One conductor links the same pole of eight outlets in a row. It carries up to 16 A at 230 V, and the same part serves line, neutral and earth. Six go in each unit, so 24,000 a year.

x runs from the unit's left end, y back from the bar's front edge; mm.
- Six flat contact tails, 6.9 wide, lie against one face, near x=65 and every 33.3 after it. They reach y=6.9.
- Two contacts near x=269.5 and 305 straddle the bar with slots 0.9 wide and 6.9 deep.
- Plastic combs hold it in slots 1.0 wide. The outermost edges of the combs are at x=56.4 and 315.7.
- The room between the outlets and their backs is 9.2 in y. The first two backs leave a gap from x=75.8 to 87.5.
- The supply lead ends in a push-on terminal for a 6.3 × 0.8 tab, 9 wide over its sleeve.

Sixteen amps in a narrow slot calls for copper. The strip is 0.8 mm thick, which suits both the combs and the terminal, so the tab is simply part of the blank. Stamping makes it in one stroke with no bends. It is tinned after its contacts are welded on.

- **Width 9 mm.** It fills the 9.2 mm room with 0.1 mm to spare at each edge. The section of 7.2 mm² carries 2.2 A/mm².
- **Length 260 mm, from x = 56 to 316.** Both outermost combs are fully engaged.
- **Tab.** It is 6.3 × 10 mm at x = 81.65, midway between the first two outlets, where the sleeve has more than 1 mm on each side. A 1.7 mm hole takes the terminal's detent. Beside it the current density rises to 16 / 3.68 = 4.3 A/mm², over a very short length under the terminal.

The tab's end is chamfered 1 mm to lead the terminal on.

The model, in CadQuery:

```python
"""Bus bar."""

import cadquery as cq

C13_X = [65 + 33.3 * i for i in range(6)]
BAR_T = 0.8
BAR_W = 9
BAR_X = (56, 316)
TAB_X, TAB_W, TAB_L, TAB_HOLE = sum(C13_X[:2]) / 2, 6.3, 10, 1.7  # push-on tab to DIN 46244
TAB_HOLE_Y = BAR_W + TAB_L - 4.5

bar = (
    cq.Workplane("XY")
    .polyline([
        (BAR_X[0], 0),
        (BAR_X[1], 0),
        (BAR_X[1], BAR_W),
        (TAB_X + TAB_W / 2, BAR_W),
        (TAB_X + TAB_W / 2, BAR_W + TAB_L),
        (TAB_X - TAB_W / 2, BAR_W + TAB_L),
        (TAB_X - TAB_W / 2, BAR_W),
        (BAR_X[0], BAR_W),
    ])
    .close()
    .extrude(BAR_T / 2, both=True)
)
bar = bar.edges("|Z and (not >Y)").fillet(0.5)
bar = bar.edges("|Z and >Y").chamfer(1)
bar = bar.faces(">Z").workplane(origin=(TAB_X, TAB_HOLE_Y, 0)).hole(TAB_HOLE)

result = bar
```
